- Foot of the operator's post at a robot cell: it joins the post to a concrete floor.
- The post, a 150 x 100 x 5 mm tube, 1.96 m high and closed at the top, stands upright on the plate's middle. Its 150 mm side faces the operator.
- The post carries a cabinet and a screen in front, which lean on it with about 90 N m. Someone pulling on the screen adds 300 N at 1.5 m.
- 12 mm floor anchors are set on site, through the finished plate. Each may be pulled with 2 kN.
- A hammer drill needs 40 mm from its centre to the post.
- Washed floor. 120 a year.

The pull makes 300 x 1.5 = 450 N m, and the weight in front brings it to about 540 N m. The plate is 320 mm square, with anchors on a 250 mm square. Tipping over the front edge, the two rear anchors work at 285 mm and take just under 1 kN each, half of what they may.

The anchors' centres are 50 mm and 75 mm from the post's walls, which leaves the drill its room. The holes are 16 mm, so a 12 mm anchor can sit 2 mm off.

The plate is 15 mm S235, cut by laser. Where it leaves the post it bends at no more than 25 MPa.

A fifth hole, in the middle, opens into the post. It drains the welded post when that is washed before coating. The corners are rounded by 15 mm and the edges brushed.

The model, in FreeCAD:

```python
"""Post plate."""

import FreeCAD as App
import Part
from FreeCAD import Vector

POST_PLATE = 320
POST_PLATE_T = 15
ANCHORS = 250


def both(size):
    """The two places, size apart, either side of the middle."""
    return -size / 2, size / 2


def plate(long, wide, t, corner, *holes):
    """A flat blank; each of its holes is a diameter and its places."""
    blank = Part.makeBox(long, wide, t, Vector(-long / 2, -wide / 2, 0))
    upright = [e for e in blank.Edges if abs(e.CenterOfMass.z - t / 2) < 1e-6]
    blank = blank.makeFillet(corner, upright)
    drills = [
        Part.makeCylinder(d / 2, t + 2, Vector(x, y, -1))
        for d, places in holes
        for x, y in places
    ]
    return blank.cut(drills)


def four(size):
    return [(x, y) for x in both(size[0]) for y in both(size[1])]


result = plate(POST_PLATE, POST_PLATE, POST_PLATE_T, 15, (16, four((ANCHORS, ANCHORS)) + [(0, 0)]))
Part.show(result)
```
